Where a flat lead of three joined 1.3 mm wires leaves a servo's case, it needs a sleeve that closes the opening against dust and splashes, and keeps a 10 N pull and repeated bending away from the soldered ends. The opening is a notch 6 mm wide and 3.3 mm high in a wall 1.2 mm thick, open at the top until the upper case section closes it; measured from the notch's centre, the inside floor is 2.35 mm below, a circuit board 3.85 mm above, and screw columns stand 5.1 mm to each side. Make 20,000 a year.

The sleeve must seal and grip at once, so I mould it in NBR and let the case do the clamping.

The neck is 6.4 × 3.7 mm, 0.4 mm larger than the notch each way. With a 1.3 mm lead inside, there is 2.4 mm of rubber above and below it together, and closing the case squeezes that by a sixth. The 3.9 × 1.3 mm slot fits the lead as it is, so it threads through before soldering.

Inside the wall, a flange of 7.6 × 4.5 × 1 mm overlaps the notch by 0.8 mm at the sides and 0.6 mm above and below, which holds the sleeve against a pull. It just clears the floor. Outside, a 4.5 mm boot starts at the same size and narrows by 8° a side, which spreads the bend.

The lead is held in the sleeve by friction only; whether that stands 10 N is to be tested.

The model, in CadQuery:

```python
"""Strain relief. Along x from the middle of its neck, which lies in the notch of the end wall."""

import cadquery as cq

wall = 1.2
wire_d = 1.3
notch_w, notch_h, squeeze = 6, 3.3, 0.4  # the case squeezes the rubber round the lead by a sixth
flange_w, flange_h, flange_t, boot_l, boot_draft = 7.6, 4.5, 1, 4.5, 8
neck_l = wall + 0.1

neck = cq.Workplane("YZ").rect(notch_w + squeeze, notch_h + squeeze).extrude(neck_l / 2, both=True)
flange = (
    cq.Workplane("YZ")
    .workplane(offset=-neck_l / 2)
    .placeSketch(cq.Sketch().rect(flange_w, flange_h).vertices().fillet(1))
    .extrude(-flange_t)
)
boot = (
    cq.Workplane("YZ")
    .workplane(offset=neck_l / 2)
    .placeSketch(cq.Sketch().rect(flange_w, flange_h).vertices().fillet(1.5))
    .extrude(boot_l, taper=boot_draft)
)
lead = cq.Workplane("YZ").slot2D(3 * wire_d, wire_d).extrude(2 * boot_l, both=True)

result = neck.union(flange).union(boot).cut(lead)
```
